- Covers the electronics end of a robot joint; people touch and bump it. 6,000 a year.
- Datum: the joint's centre, z along its axis, x toward its side port.
- The housing is Ø118. Its rim lies in a plane that crosses the axis at z 44.5 and rises 15° toward +x.
- Inside the rim stands a Ø116 spigot, 2 mm high. A foam gasket, Ø115.6 outside and 3 mm thick, lies on it and seals when squeezed to 2 mm.
- Four steel pillars with M3 threads end at z 74.6, on Ø100 at 45° to x.
- M3×8 pan screws, heads Ø5.6 × 2.4, with Ø7 × 0.5 sealing washers.
- Wires arch up to z 77.
- IP54. Knocks must not reach the boards or crush the gasket.

A thin closed shell in these numbers is an injection moulding. PC-ABS is tough enough for knocks and needs no paint. The wall is 2.5 mm, with 1° of draft.

The top is at z 81, so its inside, at 78.5, clears the wires. The top edge is rounded to R9, since people touch it.

The rim stands on the housing's own rim and fits round the spigot with 0.2 mm of play on diameter. A push therefore goes into the housing, not the gasket, which an inner step squeezes to 2 mm. A bead of Ø122.5 thickens the rim to about 3 mm where the spigot's recess thins it.

Four pockets drop to the pillars, and their 2.5 mm floors rest on the steel. Washer and head end at z 80, below the top, so nothing catches a sleeve. The pockets open toward the edge.

CAD program (CadQuery, mm):

```python
"""Large cap."""

import math
import cadquery as cq

barrel_d = 118
rim = 44.5
top = 81
bead_d = 122.5
cap_wall = 2.5
cap_edge = 9
post_circle = 100
posts = (45, 135, 225, 315)
recess_d = 11
# spigot and pillars of the cap, posts of the encoder board
cap_seat = 116
pillar = 28
top_post = 12
deck = 26
SLANT = 15  # of the cap's rim, rising toward the port
BEAD, BEAD_BLEND = 3.5, 5
CAP_DRAFT = 1
CAP_SPIGOT, CAP_PLAY = 2, 0.2
GASKET_FITTED = 2
LEAD_IN = 0.5
REAR_T = 7
BOARD_T = 1.6
rear = deck + REAR_T  # top of the rear plate
board = rear + pillar  # underside of the drive board
boss = board + BOARD_T + top_post  # underside of the cap's screw seats
METRIC = {3: (0.5, 3.4, 5.5, 2.5)}


def sin(angle):
    return math.sin(math.radians(angle))


def cos(angle):
    return math.cos(math.radians(angle))


def tan(angle):
    return math.tan(math.radians(angle))


def slanted(z):
    """A plane parallel to the cap's rim that crosses the axis at z."""
    return cq.Plane((0, 0, z), (cos(SLANT), 0, sin(SLANT)), (-sin(SLANT), 0, cos(SLANT)))


def oval(d, z):
    """Where such a plane cuts a cylinder of diameter d."""
    return cq.Workplane(slanted(z)).ellipse(d / 2 / cos(SLANT), d / 2).val()


def rim_height():
    """Top of the spigot that centres the cap"""
    return rim + CAP_SPIGOT / cos(SLANT)


def rebate_height():
    """Where the cap bears on its gasket"""
    return rim_height() + GASKET_FITTED / cos(SLANT)


def cap_section(inset):
    """Wall, edge and top of a cap, inset from its outside."""
    low, high = rim - barrel_d / 4, top - inset
    radius = lambda z: barrel_d / 2 - inset - (z - rim) * tan(CAP_DRAFT)
    return (
        cq.Workplane("XZ")
        .polyline([(0, low), (radius(low), low), (radius(high), high), (0, high)])
        .close()
        .revolve(360, (0, 0, 0), (0, 1, 0))
        .faces(">Z")
        .edges()
        .fillet(cap_edge - inset)
    )


def screw_recesses(grow):
    """The pockets for the cap screws, open toward the edge."""
    floor, d = boss + cap_wall - grow, recess_d + 2 * grow
    return (
        cq.Workplane("XY", origin=(0, 0, floor))
        .polarArray(post_circle / 2 + 8, posts[0], 360, len(posts))
        .slot2D(16 + d - 1.5, d - 1.5)
        .extrude(top + 1 - floor, taper=-15)
    )


def cap_rebate():
    """The cap's rim stands on the housing and round its spigot, which take a push or knock. The mouth flares toward the port, where the spigot leans"""
    seat, flare = cap_seat + CAP_PLAY, (CAP_SPIGOT + LEAD_IN) * sin(SLANT)
    mouth = oval(seat + flare + CAP_PLAY, rim - LEAD_IN).translate(cq.Vector(flare / 2, 0, flare / 2 * tan(SLANT)))
    return [mouth, oval(seat, rim_height()), oval(seat - 0.1, rebate_height())]


def cap_body(inset):
    """The cap as a solid; with an inset of its wall, the room inside it."""
    d, bead = barrel_d - 2 * inset, bead_d
    body = cap_section(inset).cut(screw_recesses(inset))
    if inset:
        return body.union(cq.Workplane(obj=cq.Solid.makeLoft(cap_rebate(), True)))

    above_rim = cq.Workplane(slanted(rim + 1)).rect(2 * bead, 2 * bead).extrude(bead)
    step = bead - 0.2 - (d - 0.9)
    blend = [
        oval(bead - 0.2 - step * fall, rim + BEAD + BEAD_BLEND * k / 4)
        for k, fall in enumerate((0, 0.14, 0.48, 0.8, 1))
    ]
    screw_holes = (
        cq.Workplane("XY", origin=(0, 0, boss))
        .polarArray(post_circle / 2, posts[0], 360, len(posts))
        .circle(METRIC[3][1] / 2)
        .extrude(cap_wall)
    )
    return (
        body.intersect(above_rim)
        .union(cq.Workplane(obj=cq.Solid.makeLoft([oval(bead, rim), oval(bead - 0.2, rim + BEAD)])))
        .union(cq.Workplane(obj=cq.Solid.makeLoft(blend)))
        .cut(screw_holes)
    )


result = cap_body(0).cut(cap_body(cap_wall))
```
